- One of two cheeks that tie an arm's travel stop to its upper link.
- Datum: the link's pivot at the head; x along the link's axis, z up.
- Link: steel tube, 159 mm outside, 4 mm wall, centred on z = 0.
- A 20 mm trunnion pin turns in each cheek at x = 305, z = 122.
- The cheeks' inner faces are 58 mm apart, evenly about the tube's middle.
- Load: up to 70 kN on the pair, either way along the tube and within 14° of it.
- Pin movement: about 12°, slow.
- 120 a year.

Half of 70 kN on a 20 mm pin presses 35,000 / (20 × 10) = 175 MPa into a 10 mm plate, so S355 needs no bush for this slow, small movement.

The pin stands 48 mm above the weld, and 32.5 mm nearer the head than the foot's middle. A load at 14° bends the foot by 34 kN × 48 mm + 8.5 kN × 32.5 mm = 1.9 kNm. A foot 125 mm long keeps this, with the pull of 8.5 kN, to about 80 MPa, and spreads the load along the thin tube.

The plate is cut by laser. Its straight foot lies at z = 74, where the cheek's inner face meets the round tube: √(79.5² − 29²). It needs no shaping before welding. The top slopes down away from the pin, where there is little to carry. The hole is reamed to 20.1 mm, so the pin turns freely.

CAD program (CadQuery, mm):

```python
"""Swivel lug, drawn flat: y here is the brief's z, and the thickness runs along z."""

from math import sqrt
import cadquery as cq

UPPER_D = 159
SWIVEL = (305, 122)
SWIVEL_L = 56
SWIVEL_LUG_T = 10
TRUNNION_D = 20

foot = sqrt((UPPER_D / 2) ** 2 - (SWIVEL_L / 2 + 1) ** 2)

part = (
    cq.Workplane("XY")
    .polyline([(275, foot), (400, foot), (400, 105), (322, 142), (283, 142)])
    .close()
    .extrude(SWIVEL_LUG_T)
    .edges("|Z and >Y")
    .fillet(15)
    .edges(cq.selectors.NearestToPointSelector((400, 105, SWIVEL_LUG_T / 2)))
    .fillet(8)
    .faces(">Z")
    .workplane(origin=(*SWIVEL, SWIVEL_LUG_T))
    .hole(TRUNNION_D + 0.1)
)

result = part
```
